- Job: holds a robot's wrist level by tying it to a rocker on the elbow, parallel to the forearm.
- Pivots: 154 mm apart, to match the forearm. Any difference tilts the suction cup.
- Rocker end (datum): an M3 screw clamps a journal against the rod.
- Wrist end, at 154 mm: a pressed plain bush, 8 mm outside, turns on a journal fixed to the wrist.
- Load: up to 8 N, in push as well as pull.
- It rides at the far end of the arm, so it should be light.
- 1,000 a year; indoor use.

Since the rod is pushed as well as pulled, buckling is the check. A flat strip of 9 x 2 mm aluminium has a second moment of 6 mm⁴ in its weak direction. Over 154 mm it buckles at about π² x 70,000 x 6 / 154² = 175 N, some twenty times the load. A thinner wire or strip would be lighter, but would leave less seat for the bush.

The strip is straight, with an eye of 7.5 mm radius at each end and 6 mm fillets between. The eye leaves 3.5 mm of metal round the bush.

It is laser cut from 5052 sheet, then tumbled and anodised black. The wrist end is cut small, reamed to 8 mm and masked so that the bush keeps its press fit. At the rocker end the hole is 3.2 mm: the screw there helps to set the length, so it gets little room to wander.

The model, in OpenSCAD:

```openscad
// Top rod.

$fn = 96;

T = 2; // the sheet's thickness
M3_PIVOT_HOLE = 3.2; // close clearance: it helps to set the rod's length
BUSH_D = 8;
FORE_L = 154;
EYE_R = 7.5;
ROD_W = 9;
FILLET_R = 6;

length = FORE_L;
first_d = M3_PIVOT_HOLE;
second_d = BUSH_D;
first_r = EYE_R;

eps = 0.01;

module strip() {
    linear_extrude(T)
        // where the rod's sides meet the eyes
        offset(r = -FILLET_R) offset(delta = FILLET_R)
            union() {
                circle(r = first_r);
                translate([length, 0]) circle(r = EYE_R);
                translate([0, -ROD_W / 2]) square([length, ROD_W]);
            }
}

module hole(d) {
    translate([0, 0, -eps]) cylinder(d = d, h = T + 2 * eps);
}

difference() {
    strip();
    hole(first_d);
    translate([length, 0, 0]) hole(second_d);
}
```
